Inside the handle of a portable fan, a round lithium cell, 18.4 mm across, 65 mm long and 38 g, lies on three ribs at 12, 32 and 52 mm from its lower end. Something must press it onto them, so that it neither rattles nor jumps off in a 1 m fall, and must make up for scatter in the cell's diameter without hard points on its sleeve. The gap between the cell's crown and the flat inner wall opposite is 2.8 mm, that flat is 9.7 mm wide, and the piece has to stay on the wall while the handle is closed; 200,000 a year.

Soft foam suits a gap that varies from cell to cell. The pad is 4 mm thick when free and is squeezed to 2.8 mm, or by 30%. A cell a few tenths larger or smaller is then still held.

It is 40 mm long and centred on the middle rib, so it spans almost exactly from the first rib to the last. The push stays between the supports and can't tilt the cell.

At 8 mm wide it fits the flat with 0.8 mm a side. The gap at its edges is 12 − √(9.2² − 4²) = 3.7 mm, so the foam still touches the cell over its full width.

A self-adhesive back holds it to the wall during closing. It is cut from strip on a steel-rule die, with 1 mm corners that are less ready to peel.

The model, in CadQuery:

```python
"""Cell pad."""

import cadquery as cq

PAD_W, PAD_L, PAD_T, PAD_CORNER = 8, 40, 4, 1  # drawn free; the cell squeezes it by 30%

result = (
    cq.Workplane("XY")
    .box(PAD_W, PAD_L, PAD_T, centered=(True, True, False))
    .edges("|Z")
    .fillet(PAD_CORNER)
)
```
